A row of small rollers supports conduit of different sizes beside a bending shoe. This part stands between two lanes of the row and holds one end of each lane's roller pin.

Heights are from the floor, depths from the part's own middle plane. The part stands on a base plate whose top is at 277 mm. Its two 12 mm pins run square to the middle plane, one above the other, at 446 and 404 mm. A 5 mm face plate stands upright 17 mm to the right of the pins' line, up to about 395 mm here, and ties the row together.

A 26.7 mm conduit passes 18 mm in front and a 33.4 mm one 21 mm behind, one at a time. A pin head 1.5 mm thick must also fit on the rear side. The larger conduit loads its roller with about 4 kN downward, half of it on this part. Dry sites, 1,000 a year.

The lanes set the thickness. Between the two conduits' surfaces lie only 9 mm, so I use 5 mm plate: it leaves 2.1 mm in front and 1.8 mm behind, where the 1.5 mm pin head fits.

Strength is no problem in S235. Half of 4 kN on a 12 mm pin gives 2000 / (12 x 5) = 33 MPa of bearing pressure.

The plate is 34 mm wide, so its edge meets the face plate 17 mm from the pins. It rises from 277 mm to a round top centred on the upper pin. Both holes are 12.4 mm, which lets the pins slide through a welded row.

Two tabs, each 30 mm high and 5 mm long, stick out at heights of 308 and 361 mm. They enter slots in the face plate, set the upright in place and are welded there. Everything is one flat laser-cut outline, powder coated after welding.

CAD program (CadQuery, mm):

```python
"""Upright B, lying flat: Y is the height above the floor, and Z = 0 is the middle plane."""

import cadquery as cq

LEG_TOP = 265
BASE_T = 6
BASE_TOP = LEG_TOP + BASE_T
LADDER_W = 34
LADDER_T = 5
LADDER_Z = BASE_TOP + BASE_T
RUNGS = [478 - 32 * k for k in range(6)]
LADDER_BORE = 12.4
LADDER_TABS, LADDER_TAB_H = [(308, 399), (308, 399), (308, 361), (308,), (308,)], 30
SMALL_ROLLERS = [(10, 15, RUNGS[0]), (10, 16, RUNGS[1]), (10, 16, 404), (14, 25, RUNGS[4])]  # each roller's waist radius, flange radius and height


def upright(w, t, foot, top, holes, d, tabs):
    plate = (
        cq.Workplane("XY", origin=(0, 0, -t / 2))
        .moveTo(-w / 2, foot)
        .lineTo(w / 2, foot)
        .lineTo(w / 2, top)
        .threePointArc((0, top + w / 2), (-w / 2, top))
        .close()
        .extrude(t)
    )
    lugs = (
        cq.Workplane("XY")
        .pushPoints([(w / 2, z) for z in tabs])
        .box(2 * LADDER_T, LADDER_TAB_H, t)
    )
    return (
        plate.union(lugs)
        .faces(">Z")
        .workplane(origin=(0, 0, 0))
        .pushPoints([(0, z) for z in holes])
        .hole(d)
    )


k = 2

holes = RUNGS if k < 2 else [z for *_, z in SMALL_ROLLERS[k - 1:k + 1]]

result = upright(LADDER_W, LADDER_T, LADDER_Z, RUNGS[(0, 0, 1, 2, 4)[k]], holes, LADDER_BORE, LADDER_TABS[k])
```
